- Front cover of a submerged dirty-water pump. It leads water to the impeller and on into the pump body.
- Datum: the body's front face and the pump's axis; lengths run forward.
- Body: spigot 155.9 mm across and 3 mm high; eight M6 threads on a 174 mm circle.
- Inside: a motor case, 130 mm across up to 48 mm; an impeller, 110 mm across, from 82 to 107 mm.
- Wear plate: 113.8 mm across, bore 66 mm, its back at 110.5 mm; three M5 threads on a 94 mm circle.
- Suction hose: 76 mm bore, on the axis.
- An oil plug with a 14 mm head, 58 mm forward, 57.5 mm off the axis and midway between two of the M6 threads, must be reachable from outside.
- 1.5 bar inside, grit, 40 °C. 40 a year.

A hollow, rounded shape at 40 a year suits sand casting round a core. A356 aluminium keeps it light, and paint protects it. Only the seats are machined.

The bore is left as cast and opens from 146 to 148 mm, so water can pass round the motor case. Outside it measures 160 mm near the joint and tapers forward, which leaves a wall of 6 mm there and just over 5 mm toward the front. Pressure asks little of it: 0.15 x 73 / 5 = 2.2 MPa. A 156 mm seat, 3.5 mm deep, centres the dome on the spigot and lets the faces meet first. Eight lugs take the screws.

The wear plate sits in a 114 mm recess on a 5.5 mm floor. Its screws come from the front. The inlet is 66 mm inside and 76 mm outside, with draft toward its root, so the hose tightens as it is pushed on.

An M20 plug hole faces the oil plug and lets its 14 mm head out. A boss inside gives that thread 6 mm.

CAD program (FreeCAD, mm):

```python
"""Pump dome. z runs rearward along the pump's axis; the body's front face is at z = -24."""

import math
import FreeCAD as App
import Part
from FreeCAD import Vector

CLEAR = {3: 3.4, 4: 4.5, 5: 5.5, 6: 6.6, 8: 9}
DRAFT, SPOT_FACE = 1.2, 1.6
PUMP_D = 160
PUMP_PCD = 174
PUMP_SCREWS = 8
PUMP_FLANGE = 186
LUG_D = 14
INLET_END = -166
DOME_FRONT = -140
LUG_FACE = -38
JACKET_FRONT = -24
INLET_D = 76
INLET_BORE = 66
JACKET_BORE = 148
DOME_SEAT = 156
WEAR_CONE = ((INLET_BORE, -132), (114, -126))
WEAR_BACK, WEAR_PCD, WEAR_SCREW_SEAT = -134.5, 94, -139.2
OIL_PORT_AT, DOME_PORT_FACE, DOME_PAD = -82, 77.5, 6
DOME_ROOM = ((146, -119, "R16"), (JACKET_BORE, JACKET_FRONT - 3.5))  # as cast: the wall thickens toward the gate
SLOPE = math.tan(math.radians(DRAFT))


def polar(r, degrees):
    return r * math.cos(math.radians(degrees)), r * math.sin(math.radians(degrees))


def circle_of(d, count, start=0.0):
    return [polar(d / 2, start + 360 * k / count) for k in range(count)]


def outline(*corners):
    """A face in the XZ plane through corners (u, v); "C1" or "R5" after a corner chamfers or rounds it."""
    points = [Vector(corner[0], 0, corner[1]) for corner in corners]
    pieces = []  # start, end and edge of each corner
    for i, (u, v, *edge) in enumerate(corners):
        p = points[i]
        if not edge:
            pieces.append((p, p, None))
            continue
        size = float(edge[0][1:])
        back = (points[i - 1] - p).normalize()
        ahead = (points[(i + 1) % len(points)] - p).normalize()
        if edge[0][0] == "C":
            start, end = p + back * size, p + ahead * size
            pieces.append((start, end, Part.LineSegment(start, end).toShape()))
        else:
            half = back.getAngle(ahead) / 2
            reach = size / math.tan(half)
            start, end = p + back * reach, p + ahead * reach
            middle = p + (back + ahead).normalize() * (size / math.sin(half) - size)
            pieces.append((start, end, Part.Arc(start, middle, end).toShape()))
    edges = []
    for i, (start, end, edge) in enumerate(pieces):
        if edge:
            edges.append(edge)
        edges.append(Part.LineSegment(end, pieces[(i + 1) % len(pieces)][0]).toShape())
    return Part.Face(Part.Wire(edges))


def half_section(*corners):
    """Half the section of a round piece, through corners (diameter, z)."""
    return outline(*[(d / 2, *rest) for d, *rest in corners])


def solid_of(*corners):
    return half_section(*corners).revolve(Vector(0, 0, 0), Vector(0, 0, 1), 360)


def lugged(d, z, lug, less=0.0):
    """A circle with a lug at each of the pump's screws, drawn in all round by less."""
    r, h, f = d / 2 - less, lug / 2 - less, 3 + less
    end = PUMP_PCD / 2
    # centre of the fillet between the circle and a lug's side
    cy = h + f
    cx = math.sqrt((r + f) ** 2 - cy ** 2)
    tx, ty = cx * r / (r + f), cy * r / (r + f)
    middle = Vector(cx, cy, 0) + Vector(-cx / (r + f), -cy / (r + f) - 1, 0).normalize() * f
    mx, my = middle.x, middle.y
    pitch = 360 / PUMP_SCREWS

    edges = []
    for k in range(PUMP_SCREWS):
        angle = pitch * (k + 0.5)

        def at(x, y, turn=angle):
            return App.Rotation(Vector(0, 0, 1), turn).multVec(Vector(x, y, z))

        edges += [
            Part.Arc(at(tx, -ty), at(mx, -my), at(cx, -h)).toShape(),
            Part.LineSegment(at(cx, -h), at(end, -h)).toShape(),
            Part.Arc(at(end, -h), at(end + h, 0), at(end, h)).toShape(),
            Part.LineSegment(at(end, h), at(cx, h)).toShape(),
            Part.Arc(at(cx, h), at(mx, my), at(tx, ty)).toShape(),
            Part.Arc(at(tx, ty), at(r, 0, angle + pitch / 2), at(tx, -ty, angle + pitch)).toShape(),
        ]
    return Part.Wire(edges)


def pump_dome_body(stock=0.0):
    rim, band = JACKET_FRONT + stock, JACKET_FRONT - 8
    nose = PUMP_D - 2 * SLOPE * (band - DOME_FRONT)
    body = solid_of((0, INLET_END), (INLET_D, INLET_END, "R2"), (INLET_D + 1.1, DOME_FRONT, "R3"), (nose, DOME_FRONT, "R32"), (PUMP_D, band), (PUMP_D + 6, band, "R2"),
                    (PUMP_D + 6.5, rim), (0, rim))
    lugs = Part.makeLoft([lugged(PUMP_D - 4, z, LUG_D + 1, SLOPE * (rim - z)) for z in (rim, LUG_FACE - SPOT_FACE)], True, True)
    return body.fuse(lugs).removeSplitter()


def dome_pad():
    """Inside the wall, under the plug through which the oil plug is reached."""
    return Part.makeCone(27 / 2, 33 / 2, DOME_PAD - 2, DOME_PORT - Vector(DOME_PAD, 0, 0), Vector(1, 0, 0))


PUMP_HOLES = circle_of(PUMP_PCD, PUMP_SCREWS, 180 / PUMP_SCREWS)
DOME_PORT = Vector(DOME_PORT_FACE, 0, OIL_PORT_AT)
WEAR_SCREWS = [Vector(*p, WEAR_SCREW_SEAT) for p in circle_of(WEAR_PCD, 3, 30)]

tip_d, tip = WEAR_CONE[1]
part = pump_dome_body()
part = part.cut(solid_of((0, INLET_END), (INLET_BORE, INLET_END), (INLET_BORE, WEAR_BACK), (tip_d, WEAR_BACK, "C3.5"), (tip_d, tip), *DOME_ROOM, (DOME_SEAT, JACKET_FRONT - 3.5),
                         (DOME_SEAT, JACKET_FRONT - 0.5), (DOME_SEAT + 1, JACKET_FRONT), (0, JACKET_FRONT)))

below = Vector(0, 0, LUG_FACE - 5)
part = part.cut(Part.makeCylinder((PUMP_FLANGE + 6) / 2, 5, below).cut(Part.makeCylinder((PUMP_D + 1) / 2, 5, below)))

for x, y in PUMP_HOLES:
    part = part.cut(Part.makeCylinder(CLEAR[6] / 2, JACKET_FRONT - LUG_FACE, Vector(x, y, LUG_FACE)))

for seat in WEAR_SCREWS:
    part = part.cut(Part.makeCylinder(5.25, 2, seat, Vector(0, 0, -1)))
    part = part.cut(Part.makeCylinder(CLEAR[5] / 2, WEAR_BACK - WEAR_SCREW_SEAT, seat))

part = part.fuse(dome_pad()).removeSplitter()
part = part.cut(Part.makeCylinder(13, 3, DOME_PORT, Vector(1, 0, 0)))
part = part.cut(Part.makeCylinder(20 / 2, DOME_PAD, DOME_PORT, Vector(-1, 0, 0)))  # M20 x 1.5

result = part.removeSplitter()
Part.show(result)
```
